The chamber of a small hydraulic rotary actuator needs a stator ring, 400 a year, that centres two housing halves, carries oil at up to 3 MPa and gives a vane of 8.5 mm tip radius a bore without a seam. Taking the port half's floor as datum and a fixed barrier as angle zero, its seats are 19.8 mm H7, 5.3 mm deep below the seam and 3.9 mm above it; it is pressed into the first, slides into the second, must seal at both end faces, and takes an 18 x 1 O-ring on each side of the seam. Oil arrives from outside at ±90° through windows 1.5 mm wide, centred 1.6 mm above the floor, and must enter beside the barrier, whose flanks lie near ±35° at the stops in mid-length but are cut back to ±30° at the windows' height, and clear of the vane seal, which stops at ±45°; rubber seals 0.2 mm proud of the 17.2 mm bore slide in from the far end.

Phosphor bronze gives the rubber a smooth bore to run on. The ring is turned, grooved and fine-bored in one chucking; channels and holes follow.

At 9.21 mm it is 0.01 mm longer than its two seats, so the halves nip it and both ends seal metal on metal. The first 3.2 mm is 19.84 mm across, a press fit that also closes the oil channels. Beyond that it is 19.77 mm and slides.

Each channel is 0.8 mm deep and runs from 90° to a 1.2 mm hole at 33°, outside the vane seal's travel. The O-ring grooves, 18.2 mm at the bottom, squeeze the cord by 20%. Grooves and channels leave 0.5 mm of wall: at 3 MPa that sees 3 × 8.6 / 0.5 = 52 MPa even without the housing's support.

A 20° mouth, 0.7 mm long, opens the bore by 0.25 mm in radius, enough to take in seals that stand 0.2 mm proud.

The model, in FreeCAD:

```python
"""Liner. Carries the oil channels, centres the halves, and gives the vane a bore without a seam"""

import math
import FreeCAD as App
import Part
from FreeCAD import Vector

EDGE = 0.2  # broken edges
TAPER = math.tan(math.radians(20))  # slope of the lead-ins that close a rubber seal
BORE_D = 17.2
CHAMBER_L = 9.2
SLIP = 0.03  # clearance of a piece that runs or is pushed in
LINER_PRESS = 0.04  # of the liner, close to H7/s6: this fit alone closes the oil channels
LINER_D = 19.8
LINER_NIP = 0.01  # 0.005 to 0.015: plain halves are graded by depth, and picked to suit the pressed-in liner
LINER_L = CHAMBER_L + LINER_NIP
MOUTH_L = 0.7  # lead-in for the seals of vane and barrier, whose ears then fill it
RING_GROOVE_D, RING_GROOVE_W = 18.2, 1.3  # O-ring 18 x 1 on each side of the seam: squeezed 20%, groove filled to 76%
RING_GROOVE_Z = (3.2, 6.6)  # from the port half's floor; the press fit ends at the first
PORT_ANGLES = (90, -90)  # where oil arrives from the housing, counted from the middle of the barrier
CHANNEL_Z = 1.6  # from the port half's floor
CHANNEL_W = 1.5
CHANNEL_DEPTH = 0.8  # in the liner's outside
CHANNEL_END_R = 4  # run-out of the T-slot cutter
OIL_HOLE_D = 1.2
OIL_HOLE_ANGLE = 33


def polar(r, angle, z=0):
    return Vector(r * math.cos(math.radians(angle)), r * math.sin(math.radians(angle)), z)


bore_r = BORE_D / 2
press_r = (LINER_D + LINER_PRESS) / 2
slip_r = (LINER_D - SLIP) / 2
groove_r = RING_GROOVE_D / 2
low, high = RING_GROOVE_Z

profile = [
    (bore_r, 0),
    (press_r - EDGE, 0),
    (press_r, EDGE),
    (press_r, low),
    (groove_r, low),
    (groove_r, low + RING_GROOVE_W),
    (slip_r, low + RING_GROOVE_W),
    (slip_r, high),
    (groove_r, high),
    (groove_r, high + RING_GROOVE_W),
    (slip_r, high + RING_GROOVE_W),
    (slip_r, LINER_L - EDGE),
    (slip_r - EDGE, LINER_L),
    (bore_r + TAPER * MOUTH_L, LINER_L),
    (bore_r, LINER_L - MOUTH_L),
]
points = [Vector(x, 0, z) for x, z in profile]
liner = Part.Face(Part.makePolygon(points + points[:1])).revolve(Vector(0, 0, 0), Vector(0, 0, 1), 360)

# a channel from each port to its oil hole
start, end = OIL_HOLE_ANGLE, PORT_ANGLES[0]
middle = (start + end) / 2
path_r = LINER_D / 2 - CHANNEL_DEPTH + CHANNEL_END_R
inner_r, outer_r = path_r - CHANNEL_END_R, path_r + CHANNEL_END_R
z = CHANNEL_Z - CHANNEL_W / 2
slot = Part.Wire([
    Part.Arc(polar(inner_r, start, z), polar(inner_r, middle, z), polar(inner_r, end, z)).toShape(),
    Part.Arc(polar(inner_r, end, z), polar(path_r, end, z) + polar(CHANNEL_END_R, end + 90), polar(outer_r, end, z)).toShape(),
    Part.Arc(polar(outer_r, end, z), polar(outer_r, middle, z), polar(outer_r, start, z)).toShape(),
    Part.Arc(polar(outer_r, start, z), polar(path_r, start, z) + polar(CHANNEL_END_R, start - 90), polar(inner_r, start, z)).toShape(),
])
channel = Part.Face(slot).extrude(Vector(0, 0, CHANNEL_W))
liner = liner.cut(channel)
liner = liner.cut(channel.mirror(Vector(0, 0, 0), Vector(0, 1, 0)))

# oil holes beyond the vane seal's travel; they also clock the liner on the press mandrel
for angle in (OIL_HOLE_ANGLE, -OIL_HOLE_ANGLE):
    liner = liner.cut(Part.makeCylinder(OIL_HOLE_D / 2, LINER_D, Vector(0, 0, CHANNEL_Z), polar(1, angle)))

result = liner
Part.show(result)
```
